An eye bolt holds a drone's folding arm shut. It swings on this pin, which crosses two ears of the hinge fork.

- Ears: 23 mm over their outer faces, with an 8.5 mm slot in the middle; reamed holes of 6.00 mm.
- Eye: 7 mm wide, bore 6.02 mm, central in the slot.
- Load: 3.2 kN across the pin, from the eye, each time the latch passes its dead centre; 3 kN while shut.
- Motion: the unloaded bolt swings by up to 48°.
- The ears are 15 mm across, and anything outside them must stay within that width.
- The pin goes in from one side and must not work loose in vibration, but a workshop must be able to remove it.
- Outdoors, in rain and spray.
- 1200 a year.

Bending decides the material, not shear. With the ears' reaction taken at mid-ear, the moment is 1600 N × 6.1 mm = 9.8 N·m. On a 5.97 mm pin (Z = 20.9 mm³) that is about 470 MPa. Soft stainless would bend, so the pin is 420, turned, hardened to 48 HRC and ground. Shear is only 3200 / (2 × 28) = 57 MPa.

The shank is 0.03 mm under the reamed hole, so it slides in by hand. A 10 mm head, 2 mm high, stops it on one side and stays inside the ear's width.

On the other side a groove of 4 mm takes a DIN 6799 clip. It starts 23.2 mm from the head, which leaves 0.2 mm over the ears. The groove lies outside them, where the pin no longer bends. A 0.8 mm chamfer leads the tip through the eye.

The model, in CadQuery:

```python
"""Long latch pin."""

import cadquery as cq

FIT = 0.03
EAR_W = 23
STUD_D = 6


def pin_profile(d, grip):
    """A solid pin with its head on z = 0, from the head to the tip; its circlip lies just behind `grip`."""
    r, (groove, width), tip = (d - FIT) / 2, CIRCLIP[d][:2], -grip - 4
    return [(0, 2), (d / 2 + 1.5, 2), (d / 2 + 2, 1.5), (d / 2 + 2, 0), (r, 0), (r, -grip), (groove / 2, -grip), (groove / 2, -grip - width), (r, -grip - width), (r, tip + 0.8), (r - 0.8, tip), (0, tip)]


CIRCLIP = {6: (4, 0.75, 0.7, 9), 10: (8, 1.05, 1, 16)}  # DIN 6799: groove, its width, the clip's thickness and outside
LONG_PIN = (STUD_D, EAR_W + 0.2)
profile = pin_profile(*LONG_PIN)

result = cq.Workplane("XZ").polyline(profile).close().revolve(360, (0, 0), (0, 1))
```
